A 7 kg battery pack slides forward into the tail of a track machine. This part keeps it there and lets it out without tools.

Datum: the groove in the rear face of a 30 mm crossbar, which takes M6 nuts.
- The pack's back is level with the crossbar's rear face and begins 23 mm above the datum.
- A plain 12 mm stud stands 8 mm out of the pack's back, 39 mm above the datum.
- Rail joints jolt the pack backward and upward with up to 200 N.
- When released, the part must stay on the machine and leave the way to the rear free.

Gloved hands, rain. The shop needs 20 a year.

One flat hook does both jobs: it stands behind the pack, so the pack cannot slide out, and it holds the stud, so the pack cannot rise. It is laser-cut from 4 mm 5052-H32, tumbled for the hands' sake and anodised.

It pivots on an M6 thumb screw in a 6.6 mm hole. Eased half a turn, the screw lets the hook swing aside and hang there. The mouth is 13 mm high for the 12 mm stud and open to one side. Its lower lip falls 6 mm toward the opening, because the stud leaves on an arc about the screw.

Behind the mouth a neck of 11.5 × 4 mm remains. If the whole 200 N acted at the very top, 23 mm above the neck's root, it would see 4,600 / 30.7 = 150 MPa, still under the alloy's yield of about 190.

The model, in FreeCAD:

```python
"""Pack latch. A hook over the pack's stud. With its thumb screw eased half a turn, it swings aside and hangs on it."""

import math
import FreeCAD as App
import Part
from FreeCAD import Vector

CLEAR = {3: 3.4, 4: 4.5, 5: 5.5, 6: 6.6, 8: 9, 10: 11}
HALF = 15
TONGUE_Z = 24
LATCH_T = 4
PACK_STUD = 12


def outline(points):
    """A face through corners (u, v), or (u, v, radius) where they are rounded."""
    spots, ends, edges = [Vector(p[0], p[1], 0) for p in points], [], []
    crowns = []
    for i, (point, spot) in enumerate(zip(points, spots)):
        if len(point) < 3 or not point[2]:
            ends.append((spot, spot))
            crowns.append(None)
            continue
        back = (spots[i - 1] - spot).normalize()
        on = (spots[(i + 1) % len(spots)] - spot).normalize()
        half = back.getAngle(on) / 2
        reach = point[2] / math.tan(half)
        crowns.append(spot + (back + on).normalize() * (point[2] / math.sin(half) - point[2]))
        ends.append((spot + back * reach, spot + on * reach))
    for a, b, crown in zip(ends, ends[1:] + ends[:1], crowns):
        if crown is not None:
            edges.append(Part.Arc(a[0], crown, a[1]).toShape())
        if (a[1] - b[0]).Length > 1e-6:
            edges.append(Part.LineSegment(a[1], b[0]).toShape())
    return Part.Face(Part.Wire(edges))


def plate(face, t, *drilled):
    """A flat piece on z = 0 with holes (diameter, spots)."""
    piece = face.extrude(Vector(0, 0, t))
    for d, spots in drilled:
        for x, y in spots:
            piece = piece.cut(Part.makeCylinder(d / 2, t + 2, Vector(x, y, -1)))
    return piece


CENTRE = [(0, 0)]

reach, half = HALF + TONGUE_Z, (PACK_STUD + 1) / 2
low, high, top = reach - half, reach + half, reach + half + 10
mouth = [(18, low - 6, 3), (0, low, 0), (-half, low, 6), (-half, high, 6), (18, high, 2)]

result = plate(outline([(-18, -13, 12), (18, -13, 12), *mouth, (18, top, 6), (-18, top, 12)]), LATCH_T, (CLEAR[6], CENTRE))
Part.show(result)
```
